An operator's panel for a robot cell has a two-part case. Design the front half. Positions are from the centre of its face, x right, y up.

- Rear half: an open shell, 258 x 212 mm with 26 mm corners, meeting the front half 16 mm behind the face. Four 2.9 x 13 tapping screws come through it at x ±118, y ±60 and reach 9 mm into the front half.
- Touch computer: glass 218 x 138 mm and 3 mm thick, centred at y -18, to lie flush with the face. Behind the glass its body is 224 x 150 mm and is glued in from the rear.
- Emergency stop button with a 16 mm neck at x 94, y 79, struck with the palm.
- Indoor use, cleaned with a damp cloth.
- Volume: 60 a year, with no budget for a mould.

Sixty a year without a mould points to printing, and sintered PA12 is tough enough for a button that gets struck. It also takes tapping screws directly.

The shell follows the rear half's outline and is 16 mm deep with 3 mm walls. That wall equals the glass thickness, so the screen lies flush while its wider body is glued against the inside. The opening is 219.2 x 139.2 mm, 0.6 mm of play on each side. Sintering holds about 0.3%, or ±0.66 mm over this length: with only 0.3 mm on each side, the smallest print would come out at 217.9 mm and not take the glass. With 0.6 mm it comes out at 218.5 mm, and the body still has 2.4 mm of wall to be glued to at the sides. The stop button gets a 16.4 mm hole in the corner above the screen.

At x ±118 the four screw posts, 9 mm thick, rise from the front wall between the side walls and the computer's body, which they clear by 1.5 mm. Their 2.3 mm pilot holes are 11 mm deep: enough for the 9 mm of screw, with 5 mm left to the face so nothing shows. The face's outer edge is rounded to 6 mm for the hand and for wiping.

CAD program (CadQuery, mm):

```python
"""Pendant front."""

import cadquery as cq

WIDE, HIGH, CORNER = 258, 212, 26
FRONT, WALL = 16, 3
SCREEN, SCREEN_Y = (218, 138), -18
STOP_AT = (94, 79)
SCREWS = (236, 120)


def rectangle(long, wide, corner, deep, z=0):
    return cq.Workplane("XY", origin=(0, 0, z)).rect(long, wide).extrude(deep).edges("|Z").fillet(corner)


def pillars(d, deep, z):
    return cq.Workplane("XY", origin=(0, 0, z)).rarray(*SCREWS, 2, 2).circle(d / 2).extrude(deep)


def pendant_shell(deep, edge):
    """Half of the pendant's case, closed at z = 0 and open at the top."""
    room = (
        rectangle(WIDE - 2 * WALL, HIGH - 2 * WALL, CORNER - WALL, deep, WALL)
        .faces("<Z").edges().fillet(edge - WALL)
        .cut(pillars(9, deep + 1, WALL - 1))
    )
    return rectangle(WIDE, HIGH, CORNER, deep).faces("<Z").edges().fillet(edge).cut(room)


screen = rectangle(SCREEN[0] + 1.2, SCREEN[1] + 1.2, 2, -WALL).translate((0, SCREEN_Y, 0))  # the play allows for sintering's 0.3%
stop = cq.Workplane("XY").moveTo(*STOP_AT).circle(16.4 / 2).extrude(-WALL)

result = (
    pendant_shell(FRONT, 6)
    .rotate((0, 0, 0), (1, 0, 0), 180)
    .cut(screen)
    .cut(stop)
    .cut(pillars(2.3, 11, -FRONT))
)
```
